- Centre piece of a small universal joint that lets a stabilised camera platform roll and pitch under a drone.
- Datum: on the roll axis, midway along it; z up.
- Roll: a 3 mm steel pin along y at z = 0, fixed in two lugs 10.2 mm apart. The bridge between those lugs has its underside at z = 4.
- Pitch: a 3 mm steel pin along x at z = -4.5, fixed in two lugs 10.2 mm apart on the platform.
- Moves up to 18 degrees each way in roll and 22 in pitch, constantly in flight, with no lubrication plan.
- Up to 140 N in a hard landing.
- Slack shows up as blur in the pictures.
- 60 a year.

The pins are fixed in the lugs, so all the turning happens in this piece and it has to be the bearing. Free-cutting brass runs well on steel without separate bushes. 140 N on 3 × 10 mm of bore is under 5 MPa.

The block is 10 mm square in plan, which leaves 0.1 mm of play beside each lug. Both bores are reamed to 3.02 mm. A bore of 3.05 mm would be too loose: a close running fit at this size has at most about 0.03 mm of clearance, and 0.05 mm over 10 mm of bore would let the piece rock on each pin by 0.3 degrees each way, enough to blur the pictures. 3.02 mm brings that down to about 0.1 degrees. With the axes 4.5 mm apart there is still 1.48 mm of brass between the two holes.

The top is bevelled. A square shoulder at that height would rise to z = 4.3 at 18 degrees of roll and hit the bridge at 4.0; with the bevel, the highest corner stays within 3.6 mm of the axis. The block is milled from bar, and the holes are reamed square to each other.

The model, in CadQuery:

```python
"""Joint cross."""

import cadquery as cq

ROLL_Z = 203
PITCH_Z = 198.5
CROSS_W = 10
PIN_D = 3


def mirrored(half):
    """A closed outline from its +x half."""
    return [*half, *[(-x, y) for x, y in reversed(half) if x]]


drop = PITCH_Z - ROLL_Z
part = (
    cq.Workplane("XZ")
    .polyline(mirrored([(CROSS_W / 2, drop - 2.8), (CROSS_W / 2, 0), (2, 2.9)]))
    .close()
    .extrude(CROSS_W / 2, both=True)
    .edges("|Y")
    .fillet(1)
)

# Both bores are reamed for a close running fit on their pins
roll_bore = cq.Workplane("XZ").circle((PIN_D + 0.02) / 2).extrude(CROSS_W, both=True)
pitch_bore = (
    cq.Workplane("YZ", origin=(0, 0, drop))
    .circle((PIN_D + 0.02) / 2)
    .extrude(CROSS_W, both=True)
)

result = part.cut(roll_bore).cut(pitch_bore)
```
